Job: keep the motor's rear bearing from moving, so that the encoder behind it holds its gap. The bearing is 6 × 15 × 5 mm and sits in a steel body. Its outer ring stands 0.15 mm proud of the body's rear face, which is the datum. Thrust on the shaft and a preload spring push the bearing rearward with 83 N together. The inner ring, up to 9 mm across, and an 8.5 mm hub behind it turn at up to 5,000 rpm and must run free.

The body's rear face is 30 mm across and may be machined, but two encoder posts 4.8 mm across stand on it at 13 mm radius, at 0° and 180°. A fixed plate lies 3.1 mm behind the face, and everything must stay in front of it. Dry, at about 80 °C. 20,000 a year.

A flat plate does this, so I stamp it from 1 mm galvanised strip, which needs no later plating, and tumble off the burrs.

The middle is a 19 mm disc with a 12.5 mm hole. It covers the outer ring from 12.5 to 15 mm and stays well clear of everything that turns. Three arms, 5 mm wide, carry M2 screws at 12.4 mm radius. Three press the ring evenly, and each takes about 28 N of the thrust. At 30°, 150° and 270° the arms pass the encoder posts with about 1.6 mm to spare, and they end at 14.7 mm radius, inside the body's edge.

The ring stands 0.15 mm proud at its full width, but a standard bearing of this size may be up to 0.12 mm narrower, which leaves 0.03 mm. The plate thus bears on the bearing before it can touch the body, provided that the seat is cut no more than 0.03 mm too deep. With 1.6 mm screw heads the stack is 2.75 mm high, under the 3.1 mm limit. How far the arms set when tightened should be tested.

The part in build123d (millimetres):

```python
"""Bearing retainer. z = 0 is its face on the bearing, 0.15 behind the body's rear face; z runs rearward."""

import math
from build123d import *

M2_CLEAR = 2.2
RACE_RELIEF_D = 12.5
RETAINER_T, RETAINER_D, RETAINER_ARM_W, RETAINER_REACH, RETAINER_SCREW_R = 1, 19, 5, 14.7, 12.4
BRAKE_SCREW_ANGLES = (30, 150, 270)


def polar(radius, angle):
    return radius * math.cos(math.radians(angle)), radius * math.sin(math.radians(angle))


RETAINER_SPOTS = [polar(RETAINER_SCREW_R, a) for a in BRAKE_SCREW_ANGLES]


def retainer_outline():
    with BuildSketch() as outline:
        Circle(RETAINER_D / 2)
        with PolarLocations(RETAINER_REACH, 3, BRAKE_SCREW_ANGLES[0]):
            SlotOverall(RETAINER_REACH, RETAINER_ARM_W, align=(Align.MAX, Align.CENTER))
        fillet([v for v in outline.vertices() if abs(math.hypot(v.X, v.Y) - RETAINER_D / 2) < 1e-4 and abs(v.Y) > 1e-4], 1.5)
    return outline.sketch


with BuildPart() as retainer:
    extrude(retainer_outline(), RETAINER_T)
    Hole(RACE_RELIEF_D / 2)
    with Locations(*RETAINER_SPOTS):
        Hole(M2_CLEAR / 2)

result = retainer.part
```
